This is the foot of a small servo camera mount. It holds a servo horn still while the servo and camera turn above it. Datum: the vertical pan axis, at the deck.

- Horn: four arms 4 mm wide and 1.5 mm thick, 20 and 16.6 mm overall, inner corners R3, underside at 2.5 mm. Holes of 1 mm at radii 4.6, 6.4 and 8.2 mm (long arms), 4.6 and 6.4 mm (short).
- A shaft screw with a 4.2 mm head is driven up through the horn's centre.
- Above it turns the servo's gear tower: end at 8.0 mm, radius 8.3 mm; shoulder at 14.0 mm.
- The user fixes the foot to a flat deck with M2 screws or tape, inside a 42 mm square.
- Loads: 0.22 N m about the axis; 0.6 N m tipping in any direction.
- 50,000 a year, by a moulder.

The horn must neither turn nor lift, and nothing may stand out below a taped foot. I mould the piece in black PA6, with every feature opening up or down.

Ribs key the horn's arms with 0.1 mm a side at the pocket floor. Four 1.4 x 5 mm screws come up from below. Their 1.2 mm heads sit in a 1.3 mm recess, which leaves 1.2 mm of plate under the horn. Their points end at 6.3 mm, 1.7 mm below the gear tower. Tipping across the short arms loads a screw with up to 0.6 N m/12.8 mm = 47 N; that needs a test.

A 6 mm centre hole admits the shaft screw. Full-thickness corner pads carry four 2.2 mm fixing holes at 27 x 31 mm, counterbored 1.5 mm deep. The plate measures 33 x 37 x 3 mm.

A ring rises to 10.5 mm round the gear tower, clear of it and of the servo's shoulder. It ties the ribs' ends together and carries no part of the head.

The part in CadQuery (millimetres):

```python
"""Base."""

import math
import cadquery as cq

DRAFT = 2
SLOPE = math.tan(math.radians(DRAFT))
EDGE_R = 0.4
FIT = 0.1
EJECTOR_D, MARK_SINK = 4, 0.1
CROSS_HOLES = [4.6 + 1.8 * k for k in range(3)]
CROSS_W = 4
CROSS_L = 20
CROSS_R = 3
M2_CLEAR, SMALL_CLEAR = 2.2, 1.6
BASE_W, BASE_L, BASE_T, BASE_R, BASE_EDGE_R = 33, 37, 3, 2.5, 0.6
BASE_Y = 4
FIX_X, FIX_Y, FIX_SEAT_D, FIX_SEAT_H = 27, 31, 4.2, 1.5
RECESS_H, RIM_W, PAD = 1.3, 1.5, 6
HORN_Z = 2.5  # the floor of the cross horn's pocket
RING_D, RING_H, RING_WALL = 23.5, 7.5, 0.9
RIB_T, RIB_H, RIB_R = 0.9, 2.5, 1.8
DRIVER_HOLE, BASE_EJECTORS = 6, 7.6
CROSS_SCREWS = [(s * CROSS_HOLES[2], 0) for s in (-1, 1)] + [(0, s * CROSS_HOLES[1]) for s in (-1, 1)]

bore_r = RING_D / 2 - RING_H * SLOPE - RING_WALL
rib_top = cq.Plane.XY(origin=(0, 0, BASE_T + RIB_H))
depth = BASE_T + RIB_H - HORN_Z
play = FIT + depth * SLOPE

outline = cq.Sketch().rect(BASE_W, BASE_L).vertices().fillet(BASE_R)
base = (
    cq.Workplane("XY", origin=(0, BASE_Y, 0))
    .placeSketch(outline)
    .extrude(BASE_T, taper=DRAFT)
    .faces(">Z")
    .edges()
    .fillet(BASE_EDGE_R)
)

# Recess for the horn screws' heads, between a rim and four corner pads
recess = (
    cq.Sketch()
    .rect(BASE_W - 2 * RIM_W, BASE_L - 2 * PAD)
    .rect(BASE_W - 2 * PAD, BASE_L - 2 * RIM_W)
    .clean()
    .vertices()
    .fillet(RIM_W)
)
base = base.cut(
    cq.Workplane("XY", origin=(0, BASE_Y, 0)).placeSketch(recess).extrude(RECESS_H, taper=DRAFT)
)

# Ribs that key the cross horn
rib_w = CROSS_W + 2 * (play + RIB_T)
quarters = (
    cq.Sketch()
    .circle(bore_r)
    .rect(RING_D, rib_w, mode="s")
    .rect(rib_w, RING_D, mode="s")
    .vertices()
    .fillet(RIB_R)
)
pocket_w = CROSS_W + 2 * play
pocket = (
    cq.Sketch()
    .rect(RING_D + 1, pocket_w)
    .rect(pocket_w, RING_D + 1)
    .clean()
    .vertices(cq.selectors.BoxSelector((-CROSS_W, -CROSS_W, -1), (CROSS_W, CROSS_W, 1)))
    .fillet(CROSS_R - play)
    .reset()
)
cross = pocket.copy().circle(CROSS_L / 2 + FIT + play, mode="i").clean()
base = (
    base.union(cq.Workplane("XY", origin=(0, 0, BASE_T)).circle(bore_r + RING_WALL / 2).extrude(RIB_H))
    .cut(cq.Workplane(rib_top).placeSketch(quarters).extrude(-RIB_H, taper=DRAFT))
    .cut(cq.Workplane(rib_top).placeSketch(pocket).extrude(-RIB_H, taper=DRAFT))
    .cut(cq.Workplane(rib_top).placeSketch(cross).extrude(-depth, taper=DRAFT))
)

# Ring round the servo's gear tower
ring = (
    cq.Workplane("XZ")
    .polyline([
        (bore_r - RING_H * SLOPE, BASE_T),
        (RING_D / 2, BASE_T),
        (bore_r + RING_WALL, BASE_T + RING_H),
        (bore_r, BASE_T + RING_H),
    ])
    .close()
    .revolve(360, (0, 0, 0), (0, 1, 0))
)
base = base.union(ring).edges(cq.selectors.RadiusNthSelector(-1)).fillet(EDGE_R)
base = base.cut(
    cq.Workplane("XY", origin=(0, 0, BASE_T))
    .polarArray(BASE_EJECTORS, 45, 360, 4)
    .circle(EJECTOR_D / 2)
    .extrude(-MARK_SINK)
)

# Four counterbored holes for M2 fixing screws, and the ways to the horn's screws
seats = (
    cq.Workplane("XY", origin=(0, BASE_Y, BASE_T))
    .rarray(FIX_X, FIX_Y, 2, 2)
    .circle(FIX_SEAT_D / 2 + FIX_SEAT_H * SLOPE)
    .extrude(-FIX_SEAT_H, taper=DRAFT)
)
fixings = (
    cq.Workplane("XY", origin=(0, BASE_Y, 0))
    .rarray(FIX_X, FIX_Y, 2, 2)
    .circle(M2_CLEAR / 2)
    .extrude(BASE_T)
)
driver = cq.Workplane("XY").circle(DRIVER_HOLE / 2).extrude(BASE_T)
screws = cq.Workplane("XY").pushPoints(CROSS_SCREWS).circle(SMALL_CLEAR / 2).extrude(BASE_T)

result = base.cut(seats).cut(fixings).cut(driver).cut(screws)
```
